Under the floor of a wafer carrier, a lever opens the frame lock. This part carries the lever's pivot. Datum: the pivot axis, along y; x points along the lever, z up.

- Floor underside at z = 7.5. The floor is 4 mm thick, with countersunk holes for M3 x 10 screws at x = 6.5, y = ±10.
- Lever: 12.5 mm wide, 6 mm thick, centred on the axis, with a tail to x = -4. It swings 2.1° downward from level. Another part guides it sideways, so this one must not.
- Pivot pin: stainless dowel 3 m6 x 30. The lever turns on it; the pin must not creep out.
- Pull at the pivot: up to 15 N.
- Nothing may hang more than 15 mm below the floor.
- Washed, no grease. 1,500 a year.

A small fork does this: a block of 6061-T6, 15 x 30 x 10.5 mm, milled, tumbled and hard anodised. It hangs 10.5 mm below the floor, inside the 15 mm allowed.

The slot is 13.1 mm wide. That leaves 0.6 mm around the lever, so the fork never fights the part that guides it. The web above is 4 mm thick and clears the level lever by 0.5 mm, enough for the tail, which rises only 0.14 mm.

The cheeks are 8.45 mm thick. Their width comes from the screws, which come down into them beside the lever at y = ±10. With 15 N shared by two cheeks, the pin presses at 7.5/(3 x 8.45) = 0.3 MPa, so aluminium is ample.

Both cheeks are reamed in line to 2.98 mm, and the bores are plugged while the block is anodised. A film of 0.03 mm would close them to 2.95 mm and double the dowel's interference, which is 0.022 to 0.028 mm in the bare bore. The dowel is a press fit there and needs no clip.

CAD program (OpenSCAD, mm):

```openscad
// Lever bracket. Hangs under z = 0, the pivot under the origin.

$fn = 96;

FLOOR_Z = 17.5;
PORT_Z = -2;  // deck of the load port under the carrier; heights named _Z count from the carrier's underside, the model's z = 0 is the floor's underside
APEX_Z = PORT_Z + 14.5;
LEVER_W = 12.5;
LEVER_T = 6;
LEVER_TOP = APEX_Z + 0.5;
LEVER_TAIL = 4;
BRACKET_SLOT = LEVER_W + 0.6;
PIVOT_Z = LEVER_TOP - LEVER_T / 2;
BRACKET_L = 15;
BRACKET_W = 30;
BRACKET_H = 10.5;
BRACKET_WEB = 4;
BRACKET_SCREWS = [[6.5, -10], [6.5, 10]];
PIN_TIGHT = 2.98;
eps = 0.01;

module bracket() {
    difference() {
        translate([-LEVER_TAIL, -BRACKET_W / 2, -BRACKET_H])
            cube([BRACKET_L, BRACKET_W, BRACKET_H]);
        translate([-LEVER_TAIL - eps, -BRACKET_SLOT / 2, -BRACKET_WEB - BRACKET_H])
            cube([BRACKET_L + 2 * eps, BRACKET_SLOT, BRACKET_H]);
        for (p = BRACKET_SCREWS)
            translate([p[0], p[1], -BRACKET_H - eps])
                cylinder(h = BRACKET_H + 2 * eps, d = 3);
        translate([0, 0, PIVOT_Z - FLOOR_Z])
            rotate([90, 0, 0])
                cylinder(h = BRACKET_W + 2 * eps, d = PIN_TIGHT, center = true);
    }
}

bracket();
```
